Heights count from the face of a NEMA 17 stepper, standing shaft up. Your gear sits on that shaft and drives a turntable's wheel.

The shaft is 5 mm in diameter and ends at 24 mm. From 4 mm up it has a flat, 2 mm from the axis. The wheel is acetal, module 1, 90 teeth at 20 degrees, with a profile shift of −0.3 and teeth thinned by 0.15 mm. It lies at 21.5 to 27.5 mm, with its axis 52.5 mm away. We want a ratio of 6 and a total backlash of 0.2 mm.

The gear is fitted before the motor goes in, so it has to pass a 22 mm hole. It turns inside one at 0 to 6 mm and another at 11 to 20 mm. A hand key can reach it only between them. A turning platter begins at 29.5 mm.

The peak tooth load is 31 N. Five a year, run dry.

The ratio gives 15 teeth, which would be undercut without a profile shift. I use +0.3, which matches the wheel and keeps the centres. The tips are then 17.6 mm across and pass the 22 mm hole. Thinning these teeth by 0.05 mm completes the 0.2 mm of backlash.

Brass cuts well and runs dry against acetal. The teeth are 7.5 mm long, from 20 to 27.5 mm, so they cover the wheel's whole width and stay 2 mm below the platter.

The wheel lies near and above the shaft's end, so a 15 mm hub reaches down to 5 mm. It is 13 mm in diameter, just under the tooth roots, which lets the hob run out. The bore is blind and 19 mm deep: pushed home on the shaft's end, the gear is at its right height without measuring.

An M3 set screw bears on the flat at 8.5 mm, the middle of the gap for the key.

The model, in CadQuery:

```python
"""Pinion. z = 0 is the hub's lower end, 5 mm above the motor's face. It is pushed home on the shaft's end, and its set screw bears on the flat; it passes the 22 mm hole with the motor."""

import math
import cadquery as cq

LEAD_IN = 0.5
BOX_HIGH = 102
PANEL = 9
LID_Z = BOX_HIGH - PANEL
SPACER_HIGH = 5
DRIVE_THICK = 6
DRIVE_Z = LID_Z - SPACER_HIGH - DRIVE_THICK
MOTOR_SHAFT_D = 5
MOTOR_SHAFT_LONG = 24
MODULE = 1
WHEEL_WIDE = 6
PINION_BACKLASH = 0.05
PINION_TEETH = 15
PINION_WIDE = 7.5
PINION_HUB_D = 13
PINION_HUB = 15
PINION_LOCK = 3
SHIFT = 0.3  # of the profile, plus on the pinion and minus on the wheel: no undercut, and the centres stay
WHEEL_Z = BOX_HIGH + 1.5
PLATTER_Z = WHEEL_Z + WHEEL_WIDE
PINION_Z = PLATTER_Z - PINION_WIDE - PINION_HUB
PINION_BORE_DEEP = DRIVE_Z + MOTOR_SHAFT_LONG - PINION_Z  # blind: its floor stands on the shaft's end
PINION_LOCK_Z = LID_Z - SPACER_HIGH / 2 - PINION_Z  # a key reaches it between the two 22 mm holes


def around(radius, angle):
    return (radius * math.cos(math.radians(angle)), radius * math.sin(math.radians(angle)))


def gear_outline(teeth, shift, backlash):
    """Involute teeth of 20 degrees, the first on +X."""
    pitch_r = MODULE * teeth / 2
    base_r, root_r, tip_r = pitch_r * math.cos(math.radians(20)), pitch_r + (shift - 1.25) * MODULE, pitch_r + (shift + 1) * MODULE
    start_r = max(base_r, root_r)
    middle_r = (start_r + tip_r) / 2
    involute = lambda r: math.tan(math.acos(base_r / r)) - math.acos(base_r / r)
    thick = (math.pi / 2 + 2 * shift * math.tan(math.radians(20))) * MODULE - backlash
    half_angle = lambda r: math.degrees(thick / (2 * pitch_r) + involute(pitch_r) - involute(max(r, base_r)))
    flank = lambda r, middle, side: around(r, middle + side * half_angle(r))
    outline = cq.Workplane("XY").moveTo(*flank(root_r, 0, -1))
    for k in range(teeth):
        middle = 360 * k / teeth
        if start_r > root_r:
            outline = outline.lineTo(*flank(start_r, middle, -1))
        outline = (
            outline.threePointArc(flank(middle_r, middle, -1), flank(tip_r, middle, -1))
            .threePointArc(around(tip_r, middle), flank(tip_r, middle, 1))
            .threePointArc(flank(middle_r, middle, 1), flank(start_r, middle, 1))
        )
        if start_r > root_r:
            outline = outline.lineTo(*flank(root_r, middle, 1))
        outline = outline.threePointArc(around(root_r, middle + 180 / teeth), flank(root_r, middle + 360 / teeth, -1))
    return outline.close()


teeth = gear_outline(PINION_TEETH, SHIFT, PINION_BACKLASH).extrude(PINION_WIDE).translate((0, 0, PINION_HUB))
lock = cq.Workplane("YZ", origin=(0, 0, PINION_LOCK_Z)).circle(PINION_LOCK / 2).extrude(PINION_HUB_D)

result = (
    cq.Workplane("XY")
    .circle(PINION_HUB_D / 2)
    .extrude(PINION_HUB)
    .faces("<Z")
    .chamfer(LEAD_IN)
    .union(teeth)
    .faces("<Z")
    .workplane(origin=(0, 0, 0))
    .cskHole(MOTOR_SHAFT_D, MOTOR_SHAFT_D + 2 * LEAD_IN, 90, depth=PINION_BORE_DEEP)
    .cut(lock)
)
```
